Small wedge-shaped bladders spread the fingers in an air splint. Each is made of two sheets and sits in a cloth pouch. The sheet wanted here is the lower one, which lies on the pouch's floor and holds the air port.

- The pouch is 100 mm long on the pad. Its inside girth is 49 mm at the narrow end and 135 mm at the wide end. Half its outline seen from the side is 112 mm.
- The wide end leans in by 35° from upright. It has a 7 mm hole, centred 11 mm above the pad, and the port must stay there whether the bladder is full or empty.
- The port has a 7 mm neck, a flange 14 mm across and 0.8 mm thick, and beyond the neck a 9 mm bead that buttons into the pouch's hole.
- Pressure is 50 kPa at most, and the pouch must carry the load.
- Airtight for the life of the splint; 1,800 a year.

The port's place decides the layout. The sheet has a floor, two sides that fold up, and a tongue that stands against the pouch's wide end. The 7 mm hole is in that tongue, square behind the pouch's hole, so the port passes straight through the pouch's hole and does not wander as the bladder fills. The port's bead keeps it there when the bladder is empty.

The pouch carries the load only if the bladder is the larger of the two. Inside a 4 mm weld seam the sheet is about as wide as half the pouch's girth. Its sides are cut back to suit the leaning ends, so it is widest some 17 mm short of the wide end: 63 mm, where half the girth is 60 mm. Lengthwise it has roughly 120 mm for the pouch's 112. Only in the first 20 mm or so from the narrow end does the bladder round off short of the pouch and carry itself. There 50 kPa on a radius of about 10 mm pulls with 0.5 N per mm, which is little for coated nylon and its weld.

Beyond that the sheet has only to hold air, so 0.2 mm TPU-coated nylon is enough. It is laser-cut flat, hole included. The port's flange is welded on first, while the sheet is open, and then the upper sheet.

The part in CadQuery (millimetres):

```python
"""Finger film."""

import math
from itertools import pairwise
import cadquery as cq


def sin(degrees):
    return math.sin(math.radians(degrees))


def cos(degrees):
    return math.cos(math.radians(degrees))


def tan(degrees):
    return math.tan(math.radians(degrees))


CLOTH_T, SEAM = 0.5, 6  # coated nylon, and the allowance that each panel has beyond a seam
KNEE_R = 8
END_LEANS = [(20, 50), (35, 55)]  # heel and nose lean in, and above their knee further in
POUCHES = {  # near and far end, inside: x, half width, height, radius of the shoulders; then the walls' outward lean
    "Finger": ((0, 5.5, 17, 3), (100, 23, 31, 17), 10),
}
FILM_T, FILM_BEND, WELD_W, BLADDER_SPARE = 0.2, 0.7, 4, (0, 1)  # spare width at heel and nose
PORT_FLANGE = (14, 0.8)
PORT_D = 7
PORT_UP = 11
HEEL, NOSE = 0, 1
LOWER = -1


def section_at(kind, x):
    """Half width, height and shoulder radius of a pouch's inside."""
    near, far, _ = POUCHES[kind]
    return [u + (v - u) * (x - near[0]) / (far[0] - near[0]) for u, v in zip(near[1:], far[1:])]


def section_corners(kind, x, chords, inset=0, lift=0):
    """Half a section, so far inside the cloth: the wall's foot, so far over the pad, and points round the shoulder."""
    (half, high, radius), tuck = section_at(kind, x), POUCHES[kind][2]
    turns = [(90 + tuck) * k / chords - tuck for k in range(chords + 1)]
    shoulder = [
        cq.Vector(x, half - radius + cos(turn) * (radius - inset), high - radius + sin(turn) * (radius - inset))
        for turn in turns
    ]
    return [shoulder[0] - cq.Vector(0, tan(tuck), 1) * (shoulder[0].z - lift), *shoulder]


def across(corner):
    return cq.Vector(corner.x, -corner.y, corner.z)


def both_halves(corners):
    return [*corners, *[across(corner) for corner in corners[::-1]]]


def end_corners(kind, end, inset, lift):
    """Half the rim of a heel or nose, from its foot to the crown; and which corner is its knee."""
    (x, *_, radius), way, leans = POUCHES[kind][end], 1 - 2 * end, END_LEANS[end]
    chords = 1 + min(int(radius // SEAM), 2)
    knee, corners = 1 + chords // 2, []
    through = cq.Vector(x + way * inset / cos(leans[0]), 0, 0)
    sections = [section_corners(kind, at, chords, inset, lift) for at in (x, x + way)]
    for k, (near, far) in enumerate(zip(*sections)):
        lean = leans[k > knee]
        inward = cq.Vector(way * cos(lean), 0, -sin(lean))
        run = (far - near).normalized()
        corners.append(near + run * ((through - near).dot(inward) / run.dot(inward)))
        if k == knee:
            through = corners[k]
    return corners, knee


def trimmed(corners, cut):
    """The part of a convex polygon that lies on the side to which a plane faces."""
    heights = [(corner - cut.origin).dot(cut.zDir) for corner in corners]
    spots, kept = list(zip(corners, heights)), []
    for (a, high), (b, next_high) in pairwise(spots + spots[:1]):
        if high >= 0:
            kept.append(a)
        if high * next_high < 0:
            kept.append(a + (b - a) * (high / (high - next_high)))
    return kept


def creased(facets):
    """A panel's facets are (corners, the earlier facet on which it hangs by its first two corners, radius of that fold), all wound the same way.
    Gives their planes, their corners cut back for the folds, and the folds as (plane at the fold's start, angle, from and to along it)."""
    planes = [cq.Plane(a, b - a, (b - a).cross(c - a)) for (a, b, c, *_), *_ in facets]
    faces, starts = [corners for corners, *_ in facets], []
    for k, (_, on, radius) in enumerate(facets[1:], 1):
        after = planes[k]
        before = cq.Plane(after.origin, after.xDir, planes[on].zDir)
        angle = math.degrees(math.atan2(after.yDir.dot(before.zDir), after.yDir.dot(before.yDir)))
        setback = radius * tan(abs(angle) / 2)
        cuts = [cq.Plane(after.origin + way * setback, after.xDir, way) for way in (before.yDir * -1, after.yDir)]
        sides = list(zip((on, k), cuts))
        for side, cut in sides:
            faces[side] = trimmed(faces[side], cut)
        starts.append((cq.Plane(cuts[0].origin, before.xDir, before.zDir), angle, sides))
    folds = []
    for start, angle, sides in starts:
        spans = []
        for side, cut in sides:
            spots = [cut.toLocalCoords(corner) for corner in faces[side]]
            spans.append(sorted(spot.x for spot in spots if abs(spot.z) < 1e-4))
        folds.append((start, angle, max(span[0] for span in spans), min(span[-1] for span in spans)))
    return planes, faces, folds


def folded(facets, thickness):
    """Cloth on one side of such facets."""
    planes, faces, folds = creased(facets)
    pieces = []
    for plane, corners in zip(planes, faces):
        spots = [plane.toLocalCoords(corner) for corner in corners]
        pieces.append(cq.Workplane(plane).polyline([(spot.x, spot.y) for spot in spots]).close().extrude(thickness))
    for (start, angle, near, far), (*_, radius) in zip(folds, facets[1:]):
        turn = math.copysign(1, angle)
        pieces.append(
            cq.Workplane(cq.Plane(start.origin, start.xDir, start.yDir * -1))
            .moveTo((near + far) / 2, thickness / 2)
            .rect(far - near, abs(thickness))
            .revolve(abs(angle), (0, turn * radius), (turn, turn * radius))
        )
    cloth = pieces[0]
    for piece in pieces[1:]:
        cloth = cloth.union(piece)
    return cloth


def end_face(corners, knee, on, radius, number):
    """An end's two facets, below and above its knee; number is the first one's place among the panel's facets."""
    return [
        ([across(corners[0]), *both_halves(corners[:knee + 1])[:-1]], on, radius),
        ([across(corners[knee]), *both_halves(corners[knee:])[:-1]], number, KNEE_R),
    ]


def wound(facets):
    """The facets of a nose are wound the other way round."""
    return [([across(corner) for corner in corners], *rest) for corners, *rest in facets]


def nose_place(kind, high):
    """On the outside of a nose, so high over the pad."""
    lean = END_LEANS[NOSE][0]
    return cq.Plane((POUCHES[kind][NOSE][0] - high * tan(lean), 0, high), (0, 1, 0), (cos(lean), 0, sin(lean)))


def girth(kind, x):
    rim = both_halves(section_corners(kind, x, 8))
    return sum((b - a).Length for a, b in pairwise(rim + rim[:1]))


def wedge_facets(kind):
    """The face where the sheets of a wedge bladder meet: its floor, its two sides and its tongue."""
    inset = CLOTH_T + PORT_FLANGE[1] + FILM_T
    ((heel, *_), _), (tongue, knee) = (end_corners(kind, end, inset, FILM_T) for end in (HEEL, NOSE))
    run, feet, tops = (tongue[0] - heel).normalized(), [], []
    heel = heel - run * PORT_FLANGE[1]  # only the nose leaves room for a flange
    for foot, way, (lean, _), spare in zip((heel, tongue[0]), (1, -1), END_LEANS, BLADDER_SPARE):
        high = girth(kind, foot.x) / 4 + WELD_W + spare - foot.y
        feet.append(foot + run * (way * inset))
        tops.append(feet[-1] + run * (way * high * tan(lean)) + cq.Vector(0, 0, high))
    side = [*feet, *tops[::-1]]
    return [
        (both_halves([tongue[0], heel]), None, 0),
        (side, 0, FILM_BEND),
        ([across(side[k]) for k in (1, 0, 3, 2)], 0, FILM_BEND),
        *wound(end_face(tongue, knee, 0, FILM_BEND, 3)),
    ]


kind = "Finger"
sheet = LOWER

port = (
    cq.Workplane(nose_place(kind, PORT_UP))
    .workplane(offset=-CLOTH_T - PORT_FLANGE[1])
    .circle(PORT_D / 2)
    .extrude(CLOTH_T + PORT_FLANGE[1] + 1, both=True)
)

result = folded(wedge_facets(kind), sheet * FILM_T).cut(port)
```
